- Seals the screwed door of an outdoor switchgear box to IP54, against rain and brush spray.
- Datum: centre of the door. x runs across, z up.
- The box's rim is flat and 32 mm wide. Its outer edges are at x = ±465, z = −278 and z = +280.
- The door is a flat plate, 922 × 550 mm. Twelve posts hold it 6 mm off the rim.
- The posts are 7.1 mm across and stand in rows at x = ±443 and z = ±256. Their screws have seals of their own under the heads.
- This part is glued to the rim, and the door is opened for service.
- 10 a year.

The posts fix the gap at 6 mm, so the foam's free thickness sets the squeeze. At 9 mm it is pressed by a third, which takes up waves in rim and door without bending the plate.

There are two places for it on the rim. Inside the posts at most 6.4 mm of rim is left. Outside them there are at least 18.4 mm, so a strip 10 mm wide goes there, 5 mm or more in from the edge. It stays 3.4 mm clear of the posts, and no screw pierces it.

That makes a frame of 920 × 546 mm, just inside the door's edge. I cut it by laser in one piece. Strips would waste less foam, but leave four joints at the corners, where water collects. Ten a year don't pay for a cutting die. The corners have radii of 14 mm outside and 4 mm inside, so the strip keeps its width round them.

The model, in FreeCAD:

```python
"""Door gasket, not yet squeezed. It is drawn lying flat about the door's centre: its y is the door's z, and its own z runs from the rim (0) toward the door."""

import FreeCAD as App
import Part
from FreeCAD import Vector

CABINET_W = 930
CABINET_Z = 467
CABINET_TOP = 1023
CABINET_H = CABINET_TOP - CABINET_Z
GASKET_T = 9
GASKET_W = 10
GASKET_IN = 5


def rounded_block(width, height, radius):
    block = Part.makeBox(width, height, GASKET_T, Vector(-width / 2, -height / 2, 0))
    corners = [e for e in block.Edges if e.BoundBox.ZLength > GASKET_T / 2]
    return block.makeFillet(radius, corners)


w, h = CABINET_W - 2 * GASKET_IN, CABINET_H - 2 * GASKET_IN
outer = rounded_block(w, h, GASKET_W + 4)
inner = rounded_block(w - 2 * GASKET_W, h - 2 * GASKET_W, 4)
gasket = outer.cut(inner)

result = gasket
Part.show(result)
```
